This leg of a folding tripod joins an upright hub to a castor, and a locking sleeve slides along it. Measured from the outermost line of the hub's rounded ridge (radius 10.2 mm), the castor's upright socket, 19.05 mm in diameter, has its axis at 683.8 mm; the sleeve's opening is 20.2 mm wide and 36.1 mm high, and its 8 mm pin enters the leg from below at 125.8 mm (open) and 608.3 mm (folded). The castor pushes up with 450 N and a brace below, which meets the socket 33.5 mm under the leg's axis, takes the pull, which leaves about 2.6 kN of compression in the leg; it works indoors in dust and damp, and 2,400 are needed a year.

The sleeve's opening sets the outside. A stock rectangular tube of 19.05 x 34.925 leaves about 0.57 mm a side for paint and sliding. It stands on edge, since the castor's push also bends it upward.

Mild steel S235 with a 1.5 wall is enough: its 150 mm² bear 2,600 / 150 = 17 MPa. The brace's offset also bends the leg at the socket, with up to 2,600 x 33.5 = 87,000 N mm; on a section modulus of about 1,280 mm³ that adds 68 MPa. The 85 MPa in all are well below the yield point of 235, and Euler's buckling load across its thin way is about 40 kN.

The tube is sawn, and both ends are coped, to radius 10.2 for the hub and 9.5 for the socket, so that the welds follow close joints. The two lock holes are 8.5 across for the 8 mm pin. They are drilled in a jig through the underside only, because the pin comes from there and the upper wall can stay whole. The leg is powder-coated with its frame.

The part in FreeCAD (millimetres):

```python
"""Centre leg."""

import FreeCAD as App
import Part
from FreeCAD import Vector

T_MAST = 1.9
T_LUG = 4.76
VEE_X = -56
COVER_R = 3
SPACER = 5.8
COVER_OUT = COVER_R + T_MAST
BASE_R = 750
LEG_W = 19.05
LEG_H = 34.925
LEG_WALL = 1.5
COPE = 5
HUB_R = COVER_OUT + (SPACER - T_LUG) / 2
RIDGE_R = HUB_R + T_LUG
RIDGE_X = VEE_X - RIDGE_R
YOKE_X = -250
RING_X = -192
LOCK_D = 8
LEG_HOLE = LOCK_D + 0.5
YOKE_TRAVEL = BASE_R - LEG_W / 2 + YOKE_X
CENTRE_L = BASE_R - LEG_W / 2 + RIDGE_X


def rounded_bar(w, h, r, start, end):
    bar = Part.makeBox(end - start, w, h, Vector(start, -w / 2, -h / 2))
    long_edges = [e for e in bar.Edges if abs(e.tangentAt(e.FirstParameter).x) > 0.99]
    return bar.makeFillet(r, long_edges)


def box_tube(w, h, wall, start, end, r=3):
    bore = rounded_bar(w - 2 * wall, h - 2 * wall, r - wall, start, end)
    return rounded_bar(w, h, r, start, end).cut(bore)


LEG_LOCKS = [RIDGE_X - RING_X + travel for travel in (0, YOKE_TRAVEL - 8)]  # open, and folded clear of the end weld
CENTRE_COPES = ((-RIDGE_R, RIDGE_R), (CENTRE_L + LEG_W / 2, LEG_W / 2))  # centre and radius


def coped_leg(start, end, copes):
    leg = box_tube(LEG_W, LEG_H, LEG_WALL, start, end)
    for x, r in copes:
        cutter = Part.makeCylinder(r, 2 * LEG_H, Vector(x, 0, -LEG_H))
        # turn the cylinder's seam clear of the leg, so each cope is one face
        cutter.rotate(Vector(x, 0, 0), Vector(0, 0, 1), 90)
        leg = leg.cut(cutter)
    return leg


lock_holes = [Part.makeCylinder(LEG_HOLE / 2, LEG_H, Vector(x, 0, -LEG_H)) for x in LEG_LOCKS]

result = coped_leg(-COPE, CENTRE_L + COPE, CENTRE_COPES).cut(lock_holes)
Part.show(result)
```
